This part carries both jaws of a tiny surgical gripper and is drawn back by one cable to shut them.

Datum: the jaw pivot with the jaws open, x toward the tail. The part slides 1.15 mm along x in a 3.0 mm bore that ends at x = 2.05, followed by a 2.4 mm bore. A fixed pin head stands at x = 3.7.

- Pivot pin: 0.62 mm, across the axis.
- Between the part's two sides sit the jaw hubs, 1.89 mm over their outer faces, and an opening spring that sweeps 1.23 mm round the pivot.
- Outside the hubs, the jaws' bodies keep clear of a 1.35 mm radius.
- A return spring, 2.3 mm outside and 1.9 mm inside, rests at x = 4.5 and needs 2.85 mm of length with the jaws open.
- The cable is 0.24 mm, with a 0.58 × 0.7 mm end sleeve. It pulls with 36 N at most in use, and with up to 77 N if the motor's control fails, before the current is cut. It must pull square.

Blood, washing, steam. Forty a year.

A straight pull means the cable's end sleeve has to sit on the axis, behind the pivot. That gives a fork with a round tail, turned from 316 bar and then milled.

The fork is 2.95 mm across and slides in the 3.0 mm bore. The tail is 2.3 mm and enters the 2.4 mm bore after 0.4 mm of travel, a second guide as the jaws shut. The mouth of that bore is drawn square, and there the tail can catch and hold the jaws half open: the fork's play of 0.05 mm over its 1.8 mm of length lets the tail's edge, 1.0 mm further back, stray 0.025 + 0.05 × 1.0 / 1.8 = 0.053 mm sideways, and it has 0.05 mm. Up and down it strays further, for the jaws' opening leaves of the 3.0 mm bore only a strip on each side, 1.2 mm high, which holds the fork over 1.6 mm with 0.064 mm of play each way: 0.064 + 0.128 × 1.0 / 1.6 = 0.144 mm. So the designer of the bored sleeve is asked for a 0.15 mm chamfer, at 45°, round the mouth of the 2.4 mm bore, which gives the edge 0.05 + 0.15 = 0.20 mm. It must be there before the parts are made. The tail's own edge stays square, because the return spring needs the whole width of its shoulder. The slot is 1.95 mm wide and ends at x = 1.35, 0.12 mm clear of the opening spring. The nose is rounded at 1.15 mm about the pivot, inside the jaws' 1.35 mm.

The sleeve drops into a 0.6 mm pocket from the slot, and the cable leaves by a 0.4 mm hole. The pocket is 0.65 mm deep, so the sleeve stands 0.05 mm out of it, and clears the opening spring by only 0.07 mm: the cable's end must be trimmed flush. A shoulder at x = 1.65 seats the return spring, on a 1.7 mm spigot. At full stroke the tail stops 0.25 mm short of the pin head.

The weakest place is beside the slot's floor, where the 2.3 mm tail leaves two slivers of 0.145 mm² each: 36 / 0.29 = 124 MPa in plain tension, and up to 77 / 0.29 = 266 MPa if the control fails while the cable runs nearly straight and loses little to friction. Unhardened 316 yields at about 205 MPa: it carries the first, but the second would stretch it. The bar must be bought cold-drawn, with a yield of at least 350 MPa.

The model, in build123d:

```python
"""Slider. The fork that carries the jaws. The grip tendon's crimp sits on its axis, so that it is pulled square."""

from build123d import *

LINK_D = 4.0
HOLE_D = 0.4
CRIMP_LENGTH = 0.7
POCKET_D = 0.6
FORK_D, NOSE_R, FORK_GAP = 2.95, 1.15, 1.95
FORK_STEP, FORK_FLOOR, SLIDER_D, SLIDER_COLLAR, SLIDER_SPIGOT, SLIDER_END = 0.65, 1.35, 2.3, 1.65, 1.7, 2.3
GRIP_POCKET = CRIMP_LENGTH - 0.05
PIVOT_BORE = 0.65


def discs(x, diameter, centres=((0, 0),)):
    """Circles across the x axis."""
    with BuildSketch(Plane.YZ.offset(x)) as sketch:
        with Locations(*centres):
            Circle(diameter / 2)
    return sketch.sketch


with BuildPart() as part:
    extrude(discs(FORK_STEP, FORK_D), -NOSE_R - FORK_STEP)
    extrude(discs(FORK_STEP, SLIDER_D), SLIDER_COLLAR - FORK_STEP)
    extrude(discs(SLIDER_COLLAR, SLIDER_SPIGOT), SLIDER_END - SLIDER_COLLAR)
    with BuildSketch(Plane.XZ):
        Rectangle(LINK_D, LINK_D, align=(Align.MAX, Align.CENTER))
        Circle(NOSE_R, mode=Mode.SUBTRACT)
        Circle(PIVOT_BORE / 2)
    extrude(amount=LINK_D, both=True, mode=Mode.SUBTRACT)
    with Locations((FORK_FLOOR, 0, 0)):
        Box(LINK_D, FORK_GAP, LINK_D, align=(Align.MAX, Align.CENTER, Align.CENTER), mode=Mode.SUBTRACT)
    extrude(discs(FORK_FLOOR, POCKET_D), GRIP_POCKET, mode=Mode.SUBTRACT)
    extrude(discs(FORK_FLOOR, HOLE_D), SLIDER_END, mode=Mode.SUBTRACT)

result = part.part
```
